- Neighbours, from the servo's shaft axis at mid-case (x along the jaw, y left, z up):
  - two discs Ø19.95, faces at y ±18.5, each with four M3 threads on Ø14 at 45°; the left one drives, the right one idles;
  - on the left disc, a centre screw head Ø4.5 x 1.3;
  - four M3 x 6 screws to each disc, with small heads Ø5 x 1.7;
  - servo corners that sweep 14.5 from the axis;
  - a palm wall on the left that passes 11.3 from the axis.
- Job: the swinging half of a robot gripper. It opens 110° from shut.
- Shut, it points 12.3° below level. The still finger's end face then lies 28.2 below the axis, 71.6 to 81.6 ahead, and the tips must meet there first.
- Load: the servo stalls at 2.94 N m, which gives about 39 N on the gripping face at x 74.
- It hangs at the end of a weak arm, so keep it light.
- 5,000 a year; no moulds; indoors.

The jaw is a fork that narrows into one finger, so both discs carry it although only the left one drives. All the torque passes through the left cheek. At x 12 that is 39 x 62 = 2,420 N mm on a section 4.9 x 19.7 mm, about 8 MPa, which PLA bears easily along its layers. It is therefore printed on its back, with the layers along the finger. Beyond x 61 the tip then rises from the bed at only 18°, so it needs support, as does the hub's round end.

The fork's throat ends at x 16, 1.5 mm outside the sweep of the servo's corners. The bar behind it stays solid, because it brings the torque from the left cheek to the middle. The shank beyond is hollow, with ribs every 10 mm, to save mass.

The hub radius of 10.6 mm clears the palm's wall by 0.7 mm. Small-headed screws lie sunk in the cheeks.

The gripping face steps down to z -10.5 at the tip, x 84. Turned down by 12.3°, that point lies 28.2 mm below the axis and meets the still finger first.

The part in CadQuery (millimetres):

```python
"""Moving jaw."""

import math
import cadquery as cq

HORN_FACE = 18.5
CENTRE_HEAD_D, CENTRE_HEAD_H = 4.5, 1.3  # the centre screw's head is small and low, so that a fork slides over it
HORN_PCD = 14
HORN_HOLES = [(HORN_PCD / 2 * math.cos(math.radians(a)), HORN_PCD / 2 * math.sin(math.radians(a))) for a in (45, 135, 225, 315)]
LEAD_IN = 0.6
M3_CLEAR = 3.2
HEAD_SLOT, HEAD_DEEP = CENTRE_HEAD_D + 0.4, CENTRE_HEAD_H + 0.3
HEAD_GROOVE = [(HEAD_SLOT / 2, 0), (HEAD_SLOT / 2, HEAD_DEEP / 2), ((HEAD_SLOT - HEAD_DEEP) / 2, HEAD_DEEP)]  # half width at each depth
GROOVE_FLARE = [(-7, 1), (-16, 1.9)]  # from z to z the groove's mouth widens by these factors
LINK_R = 12
DOT_D = 1.5
SKIN, PAD_SKIN, INFILL = 1.2, 1.8, 0.15
JAW_R, JAW_HALF, JAW_BELLY, JAW_THROAT, JAW_THROAT_R = 10.6, 24, -10, 16, 4
JAW_FLOOR = 3.2
JAW_BORE = 5.4
JAW_HEEL_STEP = 0.6
JAW_DOT_PITCH = 10
JAW_BACK = 6  # the slope of its back, in degrees
JAW_FORK = [(8, JAW_HALF), (22, 22)]  # x, half width: the cheeks close in toward the shoulders
JAW_ROOT, JAW_KNEE = (26, 11.6), 61
JAW_SHOULDER_R, JAW_ROOT_R, JAW_BEND_R = 3.5, 4, 10
JAW_TIP, JAW_TIP_BACK, JAW_TIP_R = (84, 4.4), -6, 3.5
JAW_STEPS = [(64, -7), (74, -8.7), (JAW_TIP[0], -10.5)]
FINGER_EDGE = 2.5


def both_sides(half):
    """A whole outline from the points of its left half."""
    return [*half, *((x, -y) for x, y in reversed(half))]


def on_line(a, b, x):
    return x, a[1] + (b[1] - a[1]) * (x - a[0]) / (b[0] - a[0])


def sloped(radius, angle, x):
    """The height at x of a face that leaves a hub at a tangent and falls at this angle."""
    return radius / math.cos(math.radians(angle)) - x * math.tan(math.radians(angle))


def tangent_point(radius, angle):
    return radius * math.sin(math.radians(angle)), radius * math.cos(math.radians(angle))


def stepped(start, steps):
    """A finger's gripping face, from its root to its tip."""
    starts = [start, *(x for x, z in steps[:-1])]
    return [p for x0, (x1, z) in zip(starts, steps) for p in ((x0, z), (x1, z))]


def section(x, half, low, top):
    """A finger's section at x, with a rounded back."""
    r = FINGER_EDGE
    return (
        cq.Workplane("YZ", origin=(x, 0, 0))
        .moveTo(-half, low)
        .lineTo(-half, top - r)
        .tangentArcPoint((r, r))
        .lineTo(half - r, top)
        .tangentArcPoint((r, -r))
        .lineTo(half, low)
        .close()
        .val()
    )


def jaw_back(x):
    return sloped(JAW_R, JAW_BACK, x)


root, knee, pad = JAW_ROOT[0], JAW_KNEE, JAW_STEPS[0][1]
tangent, shoulder = tangent_point(JAW_R, JAW_BACK), JAW_FORK[1][0]
plan = both_sides([(-JAW_R - 1, JAW_HALF), *JAW_FORK, JAW_ROOT, JAW_TIP])
radii = {JAW_FORK[0][0]: JAW_BEND_R, shoulder: JAW_SHOULDER_R, root: JAW_ROOT_R, JAW_TIP[0]: JAW_TIP_R}
bend = (knee, jaw_back(knee))
beyond = on_line(bend, (JAW_TIP[0], JAW_TIP_BACK), JAW_TIP[0] + 1)
profile = [(-20, -JAW_R), (0, -JAW_R), (shoulder, JAW_BELLY), *stepped(root + 2, JAW_STEPS)[:-1], (beyond[0], JAW_STEPS[-1][1]), beyond, bend, (-20, jaw_back(-20))]

# Fork and shank are one body: the shoulders slope into the shank, and one round edge runs along the back.
jaw = cq.Workplane("XY", origin=(0, 0, -20)).polyline(plan).close().extrude(40)
for x, radius in radii.items():
    jaw = jaw.edges("|Z").filter(lambda e: abs(e.Center().x - x) < 0.01).fillet(radius)
side = (
    cq.Workplane("XZ", origin=(0, 30, 0))
    .polyline(profile)
    .close()
    .extrude(60)
    .edges(cq.selectors.NearestToPointSelector((bend[0], 0, bend[1])))
    .fillet(JAW_BEND_R)
)
jaw = jaw.intersect(side)
jaw = (
    jaw.faces()
    .filter(lambda f: f.normalAt().z > 0.5)
    .edges()
    .filter(lambda e: abs(e.Center().y) > 1 or e.Center().x > JAW_STEPS[1][0])
    .fillet(FINGER_EDGE)
)
heel = (
    cq.Workplane("XZ", origin=(0, 30, 0))
    .moveTo(*tangent)
    .threePointArc((-JAW_R, 0), (0, -JAW_R))
    .lineTo(0, -20)
    .lineTo(-20, -20)
    .lineTo(-20, 20)
    .lineTo(tangent[0], 20)
    .close()
    .extrude(60)
)
gap = (
    cq.Workplane("XY", origin=((JAW_THROAT - 20) / 2, 0, 0))
    .box(JAW_THROAT + 20, 2 * HORN_FACE, 40)
    .edges("|Z and >X")
    .fillet(JAW_THROAT_R)
)
lead_in = (
    cq.Workplane("YZ", origin=(JAW_THROAT_R - JAW_THROAT, 0, 0))
    .polyline([(-HORN_FACE - LEAD_IN, -JAW_R), (HORN_FACE + LEAD_IN, -JAW_R), (HORN_FACE, 1.5 - JAW_R), (-HORN_FACE, 1.5 - JAW_R)])
    .close()
    .extrude(2 * (JAW_THROAT - JAW_THROAT_R))
)
jaw = jaw.cut(heel).cut(gap).cut(lead_in)

# The shank is hollow; the bar, which carries the servo's whole torque, is not.
shank = [JAW_ROOT, on_line(JAW_ROOT, JAW_TIP, knee)]
core = cq.Solid.makeLoft([section(x, half - SKIN, pad + PAD_SKIN, jaw_back(x) - SKIN) for x, half in shank], True)
# Whole ribs tie its skins together and carry its roof.
ribs = cq.Workplane().pushPoints([(root + JAW_DOT_PITCH * k, 0) for k in (1, 2, 3)]).box(INFILL * JAW_DOT_PITCH, 200, 100)
jaw = jaw.cut(cq.Workplane(obj=core).cut(ribs))

# Four counterbored M3 holes in each cheek
screws = cq.Workplane("XZ", origin=(0, HORN_FACE, 0)).pushPoints(HORN_HOLES).circle(M3_CLEAR / 2).extrude(-JAW_FLOOR)
heads = cq.Workplane("XZ", origin=(0, HORN_FACE + JAW_FLOOR, 0)).pushPoints(HORN_HOLES).circle(JAW_BORE / 2).extrude(-14)
# The round end of the jaw's cheek is a step lower, but for a tongue between two heads.
x = HORN_HOLES[1][0]
relief = (
    cq.Workplane("XZ", origin=(0, JAW_HALF - JAW_HEEL_STEP, 0))
    .polyline(both_sides([(-LINK_R, LINK_R), (x, LINK_R), (x, 2.4), (x - 2, 0.6)]))
    .close()
    .extrude(-5)
)
for tool in (screws, heads, relief):
    jaw = jaw.cut(tool).cut(tool.mirror("XZ"))

# Over the splined horn also the way for its centre screw and driver
jaw = jaw.cut(cq.Workplane("XZ", origin=(0, HORN_FACE, 0)).circle(M3_CLEAR / 2).extrude(-18))
# The fork slides over the centre screw's head along a groove with a flared mouth and 0.2 of play a side
head = [(0, HORN_FACE), *((r, HORN_FACE + y) for r, y in HEAD_GROOVE), (0, HORN_FACE + HEAD_DEEP)]
recess = cq.Workplane("XY").polyline(head).close().revolve(360, (0, 0, 0), (0, 1, 0))
groove = [*head[1:-1], *((-r, y) for r, y in reversed(head[1:-1]))]
channel = cq.Solid.makeLoft(
    [cq.Wire.makePolygon([cq.Vector(r * wider, y, z) for r, y in groove], close=True) for z, wider in ((0, 1), *GROOVE_FLARE)],
    True,
)
jaw = jaw.cut(recess.union(cq.Workplane(obj=channel)))

# Rows of small holes in the finger's sides and back.
r = DOT_D / 2
c = r / math.sqrt(2)
for x in (30 + JAW_DOT_PITCH * k for k in range(4)):
    # a lying hole has its point toward the top of the print
    dot = (
        cq.Workplane("XZ", origin=(x, 20, jaw_back(x) - 4.5))
        .moveTo(-c, -c)
        .threePointArc((0, r), (c, -c))
        .lineTo(0, -2 * c)
        .close()
        .extrude(40)
    )
    jaw = jaw.cut(dot)
for x, floor in ((27.5, 4.8), (37.5, 4), (66, -1)):
    jaw = jaw.cut(cq.Workplane("XY", origin=(x, 0, floor)).circle(DOT_D / 2).extrude(JAW_R - floor))

result = jaw
```
